Job: carry three levelling screws at the end of a post, under a platform that they tilt and raise. Datum: the post's axis.

- Post: 45 mm across, flat. Four M5 x 16 cap screws at x ±12, y ±12, put in from the platform's side, with up to 13.5 mm of thread in the post; two 4 mm dowels at x ±17 stand 4 mm out of it.
- Levelling screws: M8 x 1, at (-46, -23.5), (34.5, -23.5) and (34.5, 54), each locked by a 13 mm jam nut on the post's side at 4 N m.
- Platform: flat, 13 mm from the post's face at mid-setting. It comes 3 mm nearer.
- A sensor head, 8 mm across, hangs from the platform on the axis and moves with it. Its M3 screw, at y 7.5, stands 1.5 mm out of the platform.

Up to 160 N along one screw. No grease, clean room. Make 120 a year.

The platform's travel sets the thickness: 13 mm less 3 leaves 10, which gives 3 mm of gap and ten turns of M8 x 1 thread. The platform ends its travel against the flange. The M5 heads would use up that gap, so they sit in counterbores 5.5 deep on the platform's side. The 4.5 mm left under them puts 11.5 mm of screw in the post.

It is milled from 6061-T6 plate and anodised with its threads masked. The outline is the triangle of the three screws with 8 mm of metal round each axis, joined to a 62 mm disc over the post by 8 mm radii that a cutter can follow. The threads and outline come from one set-up, so the screws stand true to each other.

A 20 mm bore clears the sensor head by 6 mm and the screw beside it by 1. Dowel holes are reamed through at 4.03, a slip fit, so the flange lifts off the pins.

The part in build123d (millimetres):

```python
"""Flange. The origin is on the post's axis, in the face toward the platform; z runs toward the post."""

from build123d import *

FLANGE_T, FLANGE_D, EAR_R, BLEND_R = 10, 62, 8, 8
JACK_LEFT, JACK_RIGHT, JACK_FRONT, JACK_REAR = -46, 34.5, -23.5, 54
JACKS = [(JACK_LEFT, JACK_FRONT), (JACK_RIGHT, JACK_FRONT), (JACK_RIGHT, JACK_REAR)]
JACK_D = 8
FLANGE_BORE = 20
POST_SQUARE = 24
DOWELS = [(-17, 0), (17, 0)]
DOWEL_D = 4
DOWEL_SLIP = DOWEL_D + 0.03
CLEAR = {3: 3.4, 4: 4.5, 5: 5.5}
CBORE, CBORE_DEPTH = 10, 5.5  # for the post screws
POST_SCREWS = [(sx * POST_SQUARE / 2, sy * POST_SQUARE / 2) for sx, sy in ((1, 1), (-1, 1), (-1, -1), (1, -1))]

with BuildPart() as flange:
    with BuildSketch() as outline:
        Polygon(*JACKS, align=None)
        offset(amount=EAR_R)
        Circle(FLANGE_D / 2)
        fillet([v for v in outline.vertices() if abs(Vector(v).length - FLANGE_D / 2) < 0.01], BLEND_R)
    extrude(amount=FLANGE_T)
    Hole(FLANGE_BORE / 2)
    with Locations(DOWELS):
        Hole(DOWEL_SLIP / 2)
    with Locations(JACKS):
        Hole(JACK_D / 2)
    with Locations(Rot(180, 0, 0)), Locations(POST_SCREWS):
        CounterBoreHole(CLEAR[5] / 2, CBORE / 2, CBORE_DEPTH)

result = flange.part
```
